The tray is floor and frame of a mains-fed 1U power unit, used indoors. Datum: mid-width, front face, underside; x across, y back, z up, mm.
- Space: x ±220.2, y 7.5–325.6, z 0–42.7.
- Side M4 threads, y 16/41, z 8.85/34.85, carry 5.6 kg centred at y 163. Cover M3: y 162/297, z 8.
- Boards at z 7, M3; corner, then holes: (−213,22) and (−213,128), 5/91/202/299 by 5/95; (96,5), 8/112 by 24/72; (−44,238), 5/85/129/253 by 6, 43/127/211 by 73. Earth stud, M4: (−200,262).
- Rear: 40 mm fans, x −152/−110/−68, z 22.4; ports 34.8×9.8 with a ramp 3.4×1.4 on top, x −22…188 every 42, z 13.5; lamps 21 further right, z 9.6; inlet 27×19.4 at (−198,19.5); cord retainer (−177.5,19.5); cover screws, x −195/−38/44/126/208, z 36.
- Front: air, x −147.6…162.8 every 77.6, z 28–38; panel screws, x −186.4…201.6 every 77.6, z 27; jack with its board and pins, 16.4×16.5 at (191.7,13.85); reset pin (206.5,5.6); display cable (−204.7,9.85).
- Contain interference; admit no finger.
- 10,000 yearly.

One conductive piece has to locate everything and close the box below the cover, so I punch and fold it from 1 mm galvanised steel DX51D. Five folds make the sides, front, rear and a ledge.

At the rear side screws the load gives 5.6 × 9.81 × 0.122 = 6.7 N·m. The two side walls, less their holes, offer about 400 mm³, so the stress is about 17 MPa even without the floor.

A 1 mm sheet holds only 1.4 turns of M4, so the sides have 5.4 and 4.2 mm holes for clinch nuts. The floor has 4.2 mm holes for pressed-in standoffs.

Air passes through hexagons 4.3 mm across flats with 1 mm webs. They stop a finger and keep the steel nearly closed to interference. The 125 at the front open about 2000 mm².

The front wall folds back 10 mm at the top. This ledge supports the front edge of the cover and the rim of the front panel.

The model, in CadQuery:

```python
"""Tray."""

import cadquery as cq

WIDTH, DEPTH, HEIGHT = 442.4, 325.6, 43.7
COVER_T, TRAY_T = 1, 1  # each is bent at a radius of its thickness
SKIRT_PLAY = 0.3  # between the cover and each side of the tray
TRAY_X, CEILING = WIDTH / 2 - COVER_T - SKIRT_PLAY, HEIGHT - COVER_T
SIDE_WALL_H, REAR_WALL_H = 41.6, CEILING - 0.3
WALL_Y, LEDGE_Y = 7.5, 17.5  # the tray's front wall folds back as a ledge, which holds the front panel and the cover flush
REAR_SCREWS = [(x, 36) for x in (-195, -38, 44, 126, 208)]
REAR_HOLE = 4
COVER_SCREWS = [(162, 8), (297, 8)]  # y, z
M3_CLEAR = 3.4
CLINCH = {3: (4.2, 6.3, 1.5), 4: (5.4, 7.9, 2)}  # self-clinching nuts: shank, body, height
EAR_HOLES = [(y, z) for y in (16, 41) for z in (-13, 13)]
EAR_SCREWS = [(y, HEIGHT / 2 + z) for y, z in EAR_HOLES]
SLOT_PITCH = 77.6
SLOT_COUNT = 5
SLOT_X = -147.6
SLOT_Z = 39.7
SLOTS = [(SLOT_X + k * SLOT_PITCH, SLOT_Z) for k in range(SLOT_COUNT)]
PANEL_SCREWS = [(SLOT_X + (k - 0.5) * SLOT_PITCH, 27) for k in range(SLOT_COUNT + 1)]  # they hold the front panel at each end of its air slots
VENT_AF, VENT_PITCH = 4.3, 5.3  # the steel is pierced with hexagons, behind the front panel's air slots and at the fans
VENT_RISE = VENT_PITCH * 3 ** 0.5 / 2
INTAKE_ROWS = [(13, 35.5), (12, 35.5 - VENT_RISE)]  # holes, height
SCREEN_AT = (-204.7, HEIGHT / 2)
FLEX_AT, FLEX_WINDOW = (SCREEN_AT[0], SCREEN_AT[1] - 12), (7.5, 4)
JACK_X = 191.7
JACK = (16.4, 21.8, 13.5)
RESET_AT = (206.5, 5.6)
RESET_CLEAR = 3
BOARD_T = 1.6
BOARD_Z = 7
STANDOFF_D = 4.2
BOARD_TOP = BOARD_Z + BOARD_T
PIN_L = 3
JACK_AT, JACK_WINDOW = (JACK_X, BOARD_TOP + JACK[2] / 2), (JACK[0] + 0.8, JACK[2] + 0.8)
CONTROL_AT = (96, 5)
CONTROL_HOLES = [(u, v) for u in (8, 112) for v in (24, 72)]
TONGUE_AT, TONGUE_WINDOW = (JACK_X, JACK_AT[1] - PIN_L / 2), (JACK_WINDOW[0], JACK_WINDOW[1] + PIN_L)
DISTRIBUTION_AT = (-44, 238)
DISTRIBUTION_HOLES = [(u, 6) for u in (5, 85, 129, 253)] + [(u, 73) for u in (43, 127, 211)]
CONVERTER_AT = {54: (-213, 22), 12: (-213, 128)}
CONVERTER_HOLES = [(u, v) for u in (5, 91, 202, 299) for v in (5, 95)]
BOARD_SCREWS = [(x + u, y + v) for (x, y), holes in [(DISTRIBUTION_AT, DISTRIBUTION_HOLES), (CONTROL_AT, CONTROL_HOLES),
                *[(at, CONVERTER_HOLES) for at in CONVERTER_AT.values()]] for u, v in holes]
FAN_HOLES = 32
FAN_SCREW_HOLE = 4.5
FANS = [(-152 + 42 * k, 22.4) for k in range(3)]
FAN_SCREWS = [(x + i * FAN_HOLES / 2, z + j * FAN_HOLES / 2) for x, z in FANS for i in (-1, 1) for j in (-1, 1)]
VENT_ROWS = [(count, row * VENT_RISE) for row, count in enumerate((4, 7, 6, 7, 6, 7, 4), -3)]  # holes, height
INLET_AT = (-198, 19.5)
INLET_WINDOW = (27.2, 19.6)
RETAINER_AT, RETAINER_HOLE = (-177.5, INLET_AT[1]), 4.8
EARTH_AT, EARTH_D = (-200, 262), 4
PORT = (34.8, 16.8, 9.8)
PORT_PITCH = 42
PORT_XS = [-22 + PORT_PITCH * k for k in range(6)]
PORT_RAMP = (3.4, 3.4, 1.4)
PORT_Z, PORT_PLAY = BOARD_TOP + PORT[2] / 2, 0.3
PORT_LAMPS, LAMP_HOLE = [(x + PORT_PITCH / 2, BOARD_TOP + 1) for x in PORT_XS], 2.5


def port_window(play):
    """The outline of a port with its ramp, about the port's middle."""
    w, h, ramp = PORT[0] / 2 + play, PORT[2] / 2 + play, PORT_RAMP[0] / 2 + play
    right = [(w, -h), (w, h), (ramp, h), (ramp, h + PORT_RAMP[2])]
    return right + [(-x, z) for x, z in right[::-1]] + right[:1]


def vent_window():
    """The outline of a hexagon with a corner on top."""
    w, r = VENT_AF / 2, VENT_AF / 3 ** 0.5
    return [(0, r), (w, r / 2), (w, -r / 2), (0, -r), (-w, -r / 2), (-w, r / 2), (0, r)]


def vent_points(rows, places):
    """The middles of the hexagons, in rows centred on each place."""
    return [(x + (i - (count - 1) / 2) * VENT_PITCH, z + rise)
            for count, rise in rows for x, z in places for i in range(count)]


t = TRAY_T
front, rear = WALL_Y + t / 2, DEPTH - t / 2

# floor and side walls
sides = (
    cq.Workplane("XZ", origin=(0, DEPTH - 2 * t, 0))
    .moveTo(-TRAY_X, SIDE_WALL_H)
    .lineTo(-TRAY_X, 2 * t).tangentArcPoint((2 * t, -2 * t))
    .lineTo(TRAY_X - 2 * t, 0).tangentArcPoint((2 * t, 2 * t))
    .lineTo(TRAY_X, SIDE_WALL_H)
    .lineTo(TRAY_X - t, SIDE_WALL_H)
    .lineTo(TRAY_X - t, 2 * t).tangentArcPoint((-t, -t))
    .lineTo(-TRAY_X + 2 * t, t).tangentArcPoint((-t, t))
    .lineTo(-TRAY_X + t, SIDE_WALL_H)
    .close()
    .extrude(DEPTH - WALL_Y - 4 * t)
)

# ledge, front wall, floor and rear wall
walls = (
    cq.Workplane("YZ")
    .moveTo(LEDGE_Y, CEILING)
    .lineTo(WALL_Y + 2 * t, CEILING).tangentArcPoint((-2 * t, -2 * t))
    .lineTo(WALL_Y, 2 * t).tangentArcPoint((2 * t, -2 * t))
    .lineTo(DEPTH - 2 * t, 0).tangentArcPoint((2 * t, 2 * t))
    .lineTo(DEPTH, REAR_WALL_H)
    .lineTo(DEPTH - t, REAR_WALL_H)
    .lineTo(DEPTH - t, 2 * t).tangentArcPoint((-t, -t))
    .lineTo(WALL_Y + 2 * t, t).tangentArcPoint((-t, t))
    .lineTo(WALL_Y + t, CEILING - 2 * t).tangentArcPoint((t, t))
    .lineTo(LEDGE_Y, CEILING - t)
    .close()
    .extrude(TRAY_X - 2 * t, both=True)
)

tray = sides.union(walls)
for y, height in ((front, CEILING - 2 * t), (rear, REAR_WALL_H)):  # wings close the corners
    wing = cq.Workplane("XY").box(2 * TRAY_X, t, height - 2 * t, centered=(True, True, False))
    tray = tray.union(wing.translate((0, y, 2 * t)))

front_openings = (
    cq.Sketch()
    .push([FLEX_AT]).rect(*FLEX_WINDOW).reset()
    .vertices().fillet(1).reset()
    .push(vent_points(INTAKE_ROWS, [(x, 0) for x, _ in SLOTS])).polygon(vent_window())
    .push([TONGUE_AT]).rect(*TONGUE_WINDOW)
    .push([RESET_AT]).circle(RESET_CLEAR / 2)
    .push(PANEL_SCREWS).circle(M3_CLEAR / 2)
    .reset()
)
tray = tray.cut(cq.Workplane("XZ", origin=(0, WALL_Y, 0)).placeSketch(front_openings).extrude(-t))

rear_openings = (
    cq.Sketch()
    .push([INLET_AT]).rect(*INLET_WINDOW)
    .push(vent_points(VENT_ROWS, FANS)).polygon(vent_window())
    .push([(x, PORT_Z) for x in PORT_XS]).polygon(port_window(PORT_PLAY))
    .push(FAN_SCREWS).circle(FAN_SCREW_HOLE / 2)
    .push(PORT_LAMPS).circle(LAMP_HOLE / 2)
    .push(REAR_SCREWS).circle(REAR_HOLE / 2)
    .push([RETAINER_AT]).circle(RETAINER_HOLE / 2)
    .reset()
)
tray = tray.cut(cq.Workplane("XZ", origin=(0, DEPTH, 0)).placeSketch(rear_openings).extrude(t))

# through both side walls
for size, points in ((4, EAR_SCREWS), (3, COVER_SCREWS)):
    tray = tray.cut(cq.Workplane("YZ").pushPoints(points).circle(CLINCH[size][0] / 2).extrude(TRAY_X, both=True))

# through the floor
for d, points in ((STANDOFF_D, BOARD_SCREWS), (EARTH_D, [EARTH_AT])):
    tray = tray.cut(cq.Workplane("XY").pushPoints(points).circle(d / 2).extrude(t))

result = tray
```
